The forearm of a robot is turned by a reducer whose input is belt-driven; this is the pulley on that input.

Datum is the end face of the input shaft, positive away from the reducer. The shaft is 42 mm across with a 29 bore and has six M3 threads, 4.5 deep, on a 35.5 circle. The reducer's housing, 90 across, starts at −6. A cable tube of 26.8 mm runs through the middle and must not be touched.

The belt is HTD 5M, 9 wide and 340 long, with its middle at +3. It comes from a flanged 38-tooth pulley 75 mm away, and the ratio is 1:1. Peak torque is 3 N m, top speed 5200 rpm, with constant reversing. The space is dry and closed. We build 200 a year.

A ratio of 1:1 means 38 teeth, 59.34 mm over the tips. At 3 N m the belt pulls with 3 / 0.030 = 100 N, so 6061-T6 is strong enough and keeps the inertia at 5200 rpm low. The blank is turned, the grooves are milled to the HTD form with rounded tips, and anodising guards them against wear.

The pulley is 13 mm wide, from −4 to +9, and covers the belt with 2.5 and 1.5 mm to spare. It has no flanges, because the motor's pulley guides the belt. A 42 mm recess slips 4 mm over the shaft and centres it, still 2 mm clear of the housing.

The web is 4 mm thick with a 29 mm bore for the cable tube. Six M3 heads lie in a 43 mm recess in front, which leaves 6 mm of metal under the grooves.

The model, in build123d:

```python
"""J4 pulley."""

import math
from typing import NamedTuple
from build123d import *

LEAD = 0.6  # lead-in chamfers
PITCH = {3: 0.5, 4: 0.7, 5: 0.8, 6: 1, 8: 1.25, 10: 1.5, 12: 1.75}
CLEAR = {3: 3.4, 4: 4.5, 5: 5.5, 6: 6.6, 8: 9, 10: 11, 12: 13.5}
WAYS = {"+X": (1, 0, 0), "-X": (-1, 0, 0), "+Y": (0, 1, 0), "-Y": (0, -1, 0), "+Z": (0, 0, 1), "-Z": (0, 0, -1)}


class Wave(NamedTuple):
    """A hollow strain wave unit with its crossed roller bearing. The flange's seat is z = 0, the output looks to +z."""
    ratio: float
    torque: tuple
    drag: float  # at the input without load, N m
    grams: tuple  # housing, output, input shaft
    flange: float
    thick: float
    pcd: float
    screw: int
    body: float
    depth: float
    out_z: float
    out_d: float
    out_pcd: float
    out_count: int
    out_screw: int
    bore: float
    in_z: float
    in_d: float
    in_pcd: float


class Holes(NamedTuple):
    """Like holes that open toward `way`, a side or a slant across y: "drill", "tap", "ream" or, in a jig and to the floor, "jig ream"; sink is the diameter and depth of a counterbore."""
    way: str
    spots: list
    d: float
    depth: float
    kind: str = "drill"
    sink: tuple = ()
    pitch: float = 0


class Turning(NamedTuple):
    """A turned piece about z: the (diameter, height) corners of its outside and its bore, from below."""
    outside: list
    inside: list
    lead: float = LEAD


def steps(start, *lengths):
    """Corners from `start` upward; each length is (diameter, end) or, for a cone, (diameter, diameter, end)."""
    corners = []
    for *sizes, end in lengths:
        corners += [(sizes[0], start)] * (corners[-1:] != [(sizes[0], start)]) + [(sizes[-1], end)]
        start = end
    return corners


def facing(way, at=(0, 0, 0)):
    """The plane through `at` that looks along `way`."""
    return Plane(at, x_dir=(1, 0, 0) if "Y" in way or "Z" in way else (0, 1, 0), z_dir=WAYS.get(way, way))


def ring(way, at, pcd, count, start=None):
    """Spots on a pitch circle; without a start they straddle the plane's x."""
    start = 180 / count if start is None else start
    turns = [math.radians(start + 360 * k / count) for k in range(count)]
    return [tuple(facing(way, at).from_local_coords((pcd / 2 * math.cos(t), pcd / 2 * math.sin(t)))) for t in turns]


J4_REDUCER = Wave(80, (63, 137), 0.5, (1428, 420, 200), 115, 9, 102, 4, 90, 27.5, 21, 76, 57, 12, 4, 29, -33.5, 42, 35.5)
WAVE_IN_SCREWS = 6
BELT_PITCH = 5
BELT_LAND = 0.57
PULLEY_TEETH, PULLEY_DEPTH = 38, 2.2
PULLEY_ROOT, PULLEY_FLANK, PULLEY_TIP = 1.6, 6, 0.5  # the groove's radius, the angle at which its flanks open, and the radius to the rim
PULLEY_D = round(PULLEY_TEETH * BELT_PITCH / math.pi - 2 * BELT_LAND, 2)
PULLEY_BACK, PULLEY_WEB, PULLEY_FRONT = -4, 4, 9


def outline(*corners):
    """A polygon through (x, y) corners; a third number rounds that corner."""
    with BuildSketch() as shape:
        Polygon(*[corner[:2] for corner in corners], align=None)
        for x, y, *radius in corners:
            if radius:
                fillet(shape.vertices().sort_by_distance((x, y, 0))[0], radius[0])
    return shape.sketch


def spun(profile, plane=Plane.XY):
    """The profile of (radius, height) corners, revolved about the plane's normal."""
    with BuildPart() as body:
        revolve(Plane.XZ * outline(*profile), Axis.Z)
    return plane * body.part


def half_section(turning):
    """The (radius, height) corners round a turned piece, with every square outer corner chamfered."""
    corners, section = [Vector(d / 2, z) for d, z in turning.outside + turning.inside[::-1]], []
    for before, at, after in zip(corners[-1:] + corners, corners, corners[1:] + corners[:1]):
        back, on = (before - at).normalized(), (after - at).normalized()
        section += [at + back * turning.lead, at + on * turning.lead] if at.X and on.cross(back).Z > 0.999 else [at]
    return [(round(corner.X, 3), round(corner.Y, 3)) for corner in section]


def turned(turning):
    return spun(half_section(turning))


def prism(sketch, high, plane=Plane.XY):
    with BuildPart() as body:
        extrude(sketch, amount=high, dir=(0, 0, 1))
    return plane * body.part


def pitch_of(holes):
    return holes.pitch or PITCH[holes.d]


def hole_profile(holes, over=8):
    """Half a hole, from above its mouth down to the drill's point."""
    r, depth = holes.d / 2, holes.depth
    core, further = {"drill": (r, 0), "jig ream": (r, 0), "ream": (r - 0.1, 1.5)}.get(holes.kind) or (r - pitch_of(holes) / 2, 2.5 * pitch_of(holes))
    mouth = [(holes.sink[0] / 2, over), (holes.sink[0] / 2, -holes.sink[1]), (r, -holes.sink[1])] if holes.sink else [(r, 1)]
    pilot = [(core, -depth), (core, -depth - further)] if further else []
    return [(0, mouth[0][1]), *mouth, (r, -depth), *pilot, (0, -depth - further - core * math.tan(math.radians(20)))]


def drill(*groups):
    for holes in groups:
        tool = spun(hole_profile(holes))
        add([facing(holes.way, spot) * tool for spot in holes.spots], mode=Mode.SUBTRACT)


def pulley_flank():
    """One side of the HTD 5M groove on +x: where its root radius ends, and where its tip radius starts and meets the rim."""
    rim, lean = PULLEY_D / 2, math.radians(PULLEY_FLANK)
    middle, along, aside = Vector(rim - PULLEY_DEPTH + PULLEY_ROOT, 0), Vector(math.cos(lean), math.sin(lean)), Vector(-math.sin(lean), math.cos(lean))
    apart = middle.dot(aside) + PULLEY_ROOT + PULLEY_TIP
    tip = aside * apart + along * math.sqrt((rim - PULLEY_TIP) ** 2 - apart**2)
    return [(at.X, at.Y) for at in (middle + aside * PULLEY_ROOT, tip - aside * PULLEY_TIP, tip * (rim / (rim - PULLEY_TIP)))]


def pulley_grooves(bottom, top):
    """HTD 5M grooves, with one on +x."""
    root, flank, tip = pulley_flank()
    with BuildSketch() as groove:
        with BuildLine():
            RadiusArc((PULLEY_D / 2 - PULLEY_DEPTH, 0), root, PULLEY_ROOT)
            Line(root, flank)
            RadiusArc(flank, tip, -PULLEY_TIP)
            Polyline(tip, (tip[0] + 1, tip[1]), (tip[0] + 1, 0))
            mirror(about=Plane.XZ)
        make_face()
    cutter = prism(groove.sketch, top - bottom, Plane.XY.offset(bottom))
    return [Rot(0, 0, k * 360 / PULLEY_TEETH) * cutter for k in range(PULLEY_TEETH)]


def pulley_blank(unit):
    """Centred on the reducer's input end, with a recess for the screw heads."""
    return Turning(steps(PULLEY_BACK, (PULLEY_D, PULLEY_FRONT)), steps(PULLEY_BACK, (unit.in_d, 0), (unit.bore, PULLEY_WEB), (unit.in_pcd + 7.5, PULLEY_FRONT)), 0.4)


def pulley_holes(unit):
    return Holes("+Z", ring("+Z", (0, 0, PULLEY_WEB), unit.in_pcd, WAVE_IN_SCREWS), CLEAR[3], 5)


unit = J4_REDUCER

with BuildPart() as pulley:
    add(turned(pulley_blank(unit)))
    drill(pulley_holes(unit))
    add(pulley_grooves(PULLEY_BACK, PULLEY_FRONT), mode=Mode.SUBTRACT)

result = pulley.part
```
